Where the gantry of a small engraving machine stands on its base, an upright and a base rail meet at a right angle, and this part stiffens that corner against a moment of up to 4.6 N m. Both rails offer a face 20 mm wide with a central slot for M5 T-nuts, and the screws have 10 mm washers. Measured from the inner corner, a bracket already fills the first 28 mm along each face, and the foot of a rod support begins 110 mm up the upright; 6,000 are needed a year, at low cost, for indoor use.

The further the screws stand from the corner, the less force they carry. I place them 81 mm out on 89 mm legs, which stay below the rod support. If this part took the whole moment, each screw would see 4,600 / 81 = 57 N and the diagonal 57 x √2 = 81 N.

A diagonal strut is enough, and it leaves the corner open for the bracket. It is as wide as the rails, 20 mm. Triangular openings leave two chords of about 3.8 mm, loaded to 81 / (2 x 3.8 x 20) = 0.5 MPa, so ABS will do.

At 6,000 a year it is injection moulded, lying flat. The feet are hollowed from one side to avoid thick lumps. Short slides form the screw holes, with 10.5 mm pockets that sink heads and washers onto 4 mm seats.

The part in CadQuery (millimetres):

```python
"""Brace. The legs lie along x and y."""

from math import cos, radians, sin, sqrt
import cadquery as cq

PROFILE = 20
HALF = PROFILE / 2
BRACE, BRACE_FOOT, BRACE_TIP, BRACE_BOLT = 89, 19, 9, 81
TRUSS_PITCH, TRUSS_SIDE, TRUSS_FIRST = 17.4, 14, -38.5
M5_CLEAR = 5.5
M5_SINK = 10.5
WALL = 3
FLANGE = 4
EDGE_R = 0.8
DEEP_DRAFT = 0.6


def body(outline, length, radius=EDGE_R):
    """Drafted both ways from a parting line at z = 0, and rounded at both faces."""
    return (
        cq.Workplane("XY")
        .polyline(outline)
        .close()
        .extrude(length / 2, taper=DEEP_DRAFT)
        .mirror("XY", union=True)
        .faces(">Z or <Z")
        .edges()
        .fillet(radius)
    )


def brace_hole(plane, origin):
    return (
        cq.Workplane(plane, origin=origin)
        .circle(M5_SINK / 2)
        .extrude(BRACE / 3)
        .moveTo(0, 0)
        .circle(M5_CLEAR / 2)
        .extrude(-(FLANGE + 1))
    )


heel, middle = BRACE - BRACE_FOOT, (2 * BRACE - BRACE_FOOT + BRACE_TIP) / sqrt(8)
outline = [(heel, 0), (BRACE, 0), (BRACE, BRACE_TIP), (BRACE_TIP, BRACE), (0, BRACE), (0, heel)]

side, rise = TRUSS_SIDE / 2, TRUSS_SIDE * sqrt(3) / 4
truss = (
    cq.Sketch()
    .push(
        [
            cq.Location((0, 0, 0), (0, 0, 1), -45)
            * cq.Location((TRUSS_FIRST + k * TRUSS_PITCH / 2, middle, 0), (0, 0, 1), 180 * (k + 1))
            for k in range(10)
        ]
    )
    .polygon([(-side, -rise), (side, -rise), (0, rise), (-side, -rise)])
    .reset()
    .push([((heel + 2) / 2, (heel + 2) / 2)])
    .rect(heel + 2, heel + 2, mode="i")
    .reset()
    .push([(6.5, heel - 0.5)])
    .polygon([(2.8 * cos(radians(a)), 2.8 * sin(radians(a))) for a in (45, 165, 285, 45)])
    .reset()
    .vertices()
    .fillet(0.6)
)

# cored from the far side
low, high, slope = heel + 3.5, BRACE - 2.5, BRACE + BRACE_TIP - FLANGE
hollow = [
    (FLANGE - 0.2, low),
    (slope - low, low),
    (slope - high, high),
    (FLANGE - 0.2, high),
    (FLANGE - 0.2, low),
]
hollows = (
    cq.Sketch()
    .polygon(hollow)
    .polygon([(y, x) for x, y in reversed(hollow)])
    .vertices()
    .fillet(1)
)

far_side = cq.Workplane("XY", origin=(0, 0, -HALF))
hollow_cores = far_side.placeSketch(hollows).extrude(PROFILE - WALL, taper=DEEP_DRAFT)
truss_cores = far_side.placeSketch(truss).extrude(HALF, taper=DEEP_DRAFT)

result = (
    body(outline, PROFILE)
    .cut(hollow_cores)
    .cut(truss_cores)
    .cut(truss_cores.mirror("XY"))
    .cut(brace_hole("YZ", (FLANGE, BRACE_BOLT, 0)))
    .cut(brace_hole("ZX", (BRACE_BOLT, FLANGE, 0)))
)
```
